This part joins a servo motor's magnets to its shaft and carries their flux. The shaft's seat is 25.035 mm across and 140 mm long, with a 31 mm collar at its front end. Starting 6 mm behind that collar, 24 arc magnets cover 127 mm of length in four rows; each row is turned 5° from the last. Their inner radius is 22.52 mm, they are 20.5 mm wide, and the field above them is about 0.9 T. A brass balance ring, 32 mm bore and 6 mm wide, goes on beyond the magnets at each end and must stay tight at 140 °C. Peak torque is 33 N m. One goes into each of 1,500 motors a year.

Because the magnet rows are staggered, flats for them would have to turn from row to row. A plain cylinder of 45 mm takes any angle and is simple to turn. C45 carries the flux: half a pole passes through the 10 mm wall at 0.9 × 20.5 / 2 / 10 = 0.92 T.

The bore is reamed to 25 mm, which makes the fit 0.035 mm tight. That presses with about 102 MPa and holds some 1,500 N m at a friction of 0.11, so there is no keyway to unbalance the rotor.

The sleeve is 139 mm long: 127 mm for the magnets and a 6 mm neck at each end. The necks are 32.07 mm, 0.07 mm tight in the rings. Brass outgrows steel by about 32 × 120 × 9×10⁻⁶ = 0.035 mm at 140 °C, which leaves half the grip.

The model, in FreeCAD:

```python
"""Rotor core. A plain sleeve, with a neck at each end for a balance ring.

Z points to the rear; z = 0 lies where the magnets begin, 6 mm behind the shaft's collar.
"""

import math
import FreeCAD as App
import Part
from FreeCAD import Vector

EDGE = 0.5
LAMINATIONS = 254
LAMINATION_T = 0.5
STACK_L = LAMINATIONS * LAMINATION_T
CORE_SEAT_D = 25
CORE_D, BALANCE_SEAT_D, BALANCE_FIT = 45, 32, 0.07  # the core's shrink fit holds 1,500 N m and needs no key
BALANCE_T = 6


def chamfered(corners):
    """(diameter, z) corners of a turned outline; a third number breaks that corner."""
    out = []
    for k, (d, z, *size) in enumerate(corners):
        for other in (corners[k - 1], corners[(k + 1) % len(corners)]) if size else ():
            share = size[0] / math.hypot((other[0] - d) / 2, other[1] - z)
            out.append((d + (other[0] - d) * share, z + (other[1] - z) * share))
        out += [] if size else [(d, z)]
    return out


def half_section(corners):
    """The face that is revolved about Z."""
    points = [Vector(d / 2, 0, z) for d, z in chamfered(corners)]
    return Part.Face(Part.makePolygon(points + points[:1]))


CORE_NECK_D, CORE_FROM, CORE_TO = BALANCE_SEAT_D + BALANCE_FIT, -BALANCE_T, STACK_L + BALANCE_T

outline = [(CORE_SEAT_D, CORE_FROM, EDGE), (CORE_NECK_D, CORE_FROM, EDGE), (CORE_NECK_D, 0), (CORE_D, 0, EDGE),
           (CORE_D, STACK_L, EDGE), (CORE_NECK_D, STACK_L), (CORE_NECK_D, CORE_TO, EDGE), (CORE_SEAT_D, CORE_TO, EDGE)]
core = half_section(outline).revolve(Vector(0, 0, 0), Vector(0, 0, 1), 360)

result = core
Part.show(result)
```
